A nut on a turning 8 mm screw moves a slide table through this hollow link. Take its front end as the datum. There it receives a connector with an M10 x 1 thread reaching 8.5 mm in. Its rear end, 71 mm back, meets the nut's collar and takes an M12 x 1 spigot 10 mm long. A 1.5 mm pin, 6.6 mm off the axis, projects 2.2 mm from the collar at one of five equal places and must lock the two against turning. The link slides through a 14 mm hole and, at the rear, in a 17 mm bore. Its shoulder, 57 mm back, ends the stroke against a soft ring: 5.4 kg arrives at 0.4 m/s and is stopped in about 1 mm. It is unsealed and greased; 3,000 a year are needed.

The screw has to pass inside, so the rod starts as thick-walled stainless 304 tube with a 9 mm bore, which clears the screw by 0.5 mm all round. It is turned down to 13 mm and keeps a 16 mm head at the rear.

The head is 14 mm long because the M12 thread and its drilling reach 12.5 mm in. Under the 13 mm shank that thread would leave a wall of only 0.5 mm. The head's front shoulder is also the stop. Stopping 0.43 J in 1 mm peaks near 860 N; over the 54 mm² left around the M10 thread that is 16 MPa.

Six notches, 1.7 mm wide and 2.5 mm deep, are milled in the rear end. Against the pin's five places they give a match every 12°, so the nut is turned at most that far past tight.

CAD program (FreeCAD, mm):

```python
"""Rod."""

import FreeCAD as App
import Part
from FreeCAD import Vector

OVERTRAVEL = 1
PLATE_T = 8  # the end plate, ahead of the table
BEARING_X = 99
ORIGIN_T = 3
ORIGIN_X = BEARING_X - ORIGIN_T
FINE_PITCH = 1
COLLAR_L = 8
COLLAR_X = ORIGIN_X - OVERTRAVEL - COLLAR_L
ROD_D, ROD_BORE, ROD_EDGE = 13, 9, 0.2
ROD_HEAD_D, ROD_HEAD_L = 16, 14  # the steel head ends the stroke and keeps the table on; the nut takes no part of that blow
ROD_THREAD, ROD_REAR_TAP, ROD_MOUTH_D = 12, 11, 12.2  # M12 x 1 for the nut
SOCKET_THREAD, ROD_FRONT_TAP = 10, 11  # M10 x 1 for the socket
SOCKET_HEAD_L = 8
ROD_X = PLATE_T + SOCKET_HEAD_L
ROD_L = COLLAR_X - ROD_X
NOTCH_W = 1.7
NOTCH_L = 2.5
NOTCHES = 6


def turned(profile):
    """A round piece: the half section (radius, z) revolved about z."""
    points = [Vector(r, 0, z) for r, z in profile]
    face = Part.Face(Part.makePolygon(points + points[:1]))
    return face.revolve(Vector(0, 0, 0), Vector(0, 0, 1), 360)


def rod_profile():
    shank, head, shoulder = ROD_D / 2, ROD_HEAD_D / 2, ROD_L - ROD_HEAD_L
    return [(shank - ROD_EDGE, 0), (shank, ROD_EDGE), (shank, shoulder), (head - ROD_EDGE, shoulder), (head, shoulder + ROD_EDGE), (head, ROD_L - ROD_EDGE), (head - ROD_EDGE, ROD_L)]


def bore_profile():
    """The bore from the rear mouth to the front one."""
    bore, front, rear, mouth = ROD_BORE / 2, SOCKET_THREAD / 2, ROD_THREAD / 2, ROD_MOUTH_D / 2
    drill = (ROD_THREAD - FINE_PITCH) / 2
    tap_end = ROD_L - ROD_REAR_TAP
    drill_end = tap_end - 1.5 * FINE_PITCH
    return [
        (mouth, ROD_L),
        (mouth, ROD_L - NOTCH_L),
        (rear, ROD_L - NOTCH_L),
        (rear, tap_end),
        (drill, tap_end),
        (drill, drill_end),
        (bore, drill_end),
        (bore, ROD_FRONT_TAP),
        (front, ROD_FRONT_TAP),
        (front, ROD_EDGE),
        (front + ROD_EDGE, 0),
    ]


rod = turned(rod_profile() + bore_profile())

notch = Part.makeBox(ROD_HEAD_D / 2, NOTCH_W, NOTCH_L, Vector(ROD_HEAD_D / 4, -NOTCH_W / 2, ROD_L - NOTCH_L))
notches = [notch.rotated(Vector(0, 0, 0), Vector(0, 0, 1), 90 + i * 360 / NOTCHES) for i in range(NOTCHES)]
rod = rod.cut(notches).removeSplitter()

result = rod
Part.show(result)
```
